- Supports the far side of a servo joint, opposite the output, in a small humanoid's hips, shoulders and elbows.
- Datum: the servo's rear face, on the output axis.
- Servo: a 6.00 mm seat, 1.8 mm deep, with an M3 thread beyond it.
- Bearing: 3 × 7 × 2 mm, with a flange 8.1 mm across and 0.5 mm thick on the side toward the servo; inner ring 4.2 mm outside. Its near face sits 4.0 mm from the datum. An M3 screw clamps the inner ring from outside; the outer ring must turn freely.
- The bearing arrives sideways, already in its bracket, with only 0.1 mm to spare.
- At the shoulders, a 10 mm wide slot in another bracket surrounds the part.
- Load: 50 N across the axis, at the bearing.
- Six per robot: 3,000 a year.

This is a round piece with a press fit and a bearing seat square to one axis, so it is turned from 6061-T6 bar in a single chucking.

A 6.04 mm spigot, 1.5 mm long, is pressed into the seat and centres the boss. The hub is 9 mm across, as wide as the shoulder's slot allows with 0.5 mm all round. Its broad foot is what carries the load. At the bearing, 50 N acts 5 mm from the servo. The foot is a ring from 6 to 9 mm across, which stays pressed all round while the resultant force lies within (9² + 6²) / (8 × 9) = 1.625 mm of the axis, so 50 × 5 / 1.625 = 154 N of screw tension is enough to keep it seated. An M3 screw gives far more.

The last millimetre is a cone from 9 mm down to 4.2 mm. The bearing rides up it as its bracket slides across, instead of catching on an edge. The end face is as wide as the inner ring, so the outer ring touches nothing. A 3.1 mm bore passes the screw closely.

The model, in FreeCAD:

```python
"""Pivot boss. Pressed into the servo's rear face at z = 0; a fork's bearing rides up its cone, and its nose carries the inner ring"""

import FreeCAD as App
import Part
from FreeCAD import Vector

BREAK = 0.3  # chamfers of turned pieces
SERVO_FACE = 16
HORN_FACE = 20.5
HUB_D = 9
FLANGE_T = 0.5
INNER_RING_D = 4.2
SPIGOT_D = 6
SPIGOT_PRESS = 0.04
SPIGOT_L = 1.5
BOSS_BORE = 3.1
BOSS_CONE = 1
BOSS_NOSE = HORN_FACE - FLANGE_T - SERVO_FACE


def turned(*corners):
    """Revolves corners (diameter, z) about the z axis."""
    points = [Vector(d / 2, 0, z) for d, z in corners]
    profile = Part.Face(Part.makePolygon(points + points[:1]))
    return profile.revolve(Vector(0, 0, 0), Vector(0, 0, 1), 360)


spigot = SPIGOT_D + SPIGOT_PRESS
boss = turned(
    (BOSS_BORE, -SPIGOT_L),
    (spigot - 2 * BREAK, -SPIGOT_L),
    (spigot, BREAK - SPIGOT_L),
    (spigot, 0),
    (HUB_D, 0),
    (HUB_D, BOSS_NOSE - BOSS_CONE),
    (INNER_RING_D, BOSS_NOSE),
    (BOSS_BORE, BOSS_NOSE),
)

result = boss
Part.show(result)
```
